- Carries a belt idler and moves it to tension a lift's toothed belt.
- Datum: idler axis at mid-travel; x points to the rim of the housing.
- It lies in a milled pocket 19.2 mm wide and 9.5 mm deep, from x = -21 to 77, with R5 corners.
- Travel needed: 4 mm each way.
- The idler's pin has a 12 mm foot, 2.7 mm long, drawn down by a countersunk M5 screw from below.
- An M6 set screw, 20 mm long, pushes from the rim, whose thread runs from x = 77 to 96. A 6 mm jam screw follows it and must lie inside the rim at mid-travel.
- A lid 22.3 mm above the pocket's top stops the pin's head from tipping.
- Belt force on the idler: up to 300 N toward the set screw, about 11 mm above the pocket's top.
- One per lift, 400 lifts a year.

The pocket guides the slide on its sides, so flat bar is enough if it is cold-drawn: 19.05 x 9.525 mm 6061, sawn to 80 mm. It has 0.15 mm of side play and lies level with the pocket's top. Extruded bar may be some 0.2 mm oversize: it could jam in the pocket, or press the pin's head, which has only 0.1 mm of room, against the lid. Bar that measures over 19.15 x 9.58 mm is not used.

The ends stay square. In a 98 mm pocket each end has 9 mm free, of which the R5 corners take 5, and this leaves the 4 mm of travel. The tail reaches x = 68, so the set screw has 11 mm in the rim's thread at mid-travel and the jam screw ends at 94, inside the rim. With the slide fully out it would stand 2 mm proud.

A milled seat, 12.1 mm across and 3 mm deep, takes the pin's foot. The foot is 0.3 mm shorter, so the screw can draw the pin down onto its bearings. The countersink for that screw keeps its head flush with the pocket's floor. About 3.7 mm of metal stays between seat and countersink.

CAD program (CadQuery, mm):

```python
"""Idler slide. Lies in a pocket in the housing's floor; the lid, just over the pin's head, keeps it from tipping. A set screw pushes it, and a second one jams the first.
With the lift fully raised both are reached from the robot's left side, over its outer shell, and nothing need come off: 0.2 N m gives the belt 150 N."""

import cadquery as cq

CLEAR = {3: 3.4, 4: 4.5, 5: 5.5, 6: 6.6, 8: 9}
SUNK_D = {3: 6.72, 4: 8.96, 5: 11.2, 6: 13.44}  # ISO 10642 heads
LEAD_IN = 0.5
IDLER_SEAT = (12.1, 3)
SLIDE = (80, 19.05, 9.525)
SLIDE_NOSE = 12


def idler_seat(body):
    """A fitting bore with its lead-in, and a countersunk screw hole from below."""
    return (
        body.faces(">Z")
        .workplane(origin=(0, 0, 0))
        .hole(*IDLER_SEAT)
        .faces(">Z")
        .edges("%CIRCLE")
        .chamfer(LEAD_IN)
        .faces("<Z")
        .workplane(origin=(0, 0, 0))
        .cskHole(CLEAR[5], SUNK_D[5], 90)
    )


part = cq.Workplane("XY", origin=(-SLIDE_NOSE, 0, 0)).box(*SLIDE, centered=(False, True, False))
result = idler_seat(part)
```
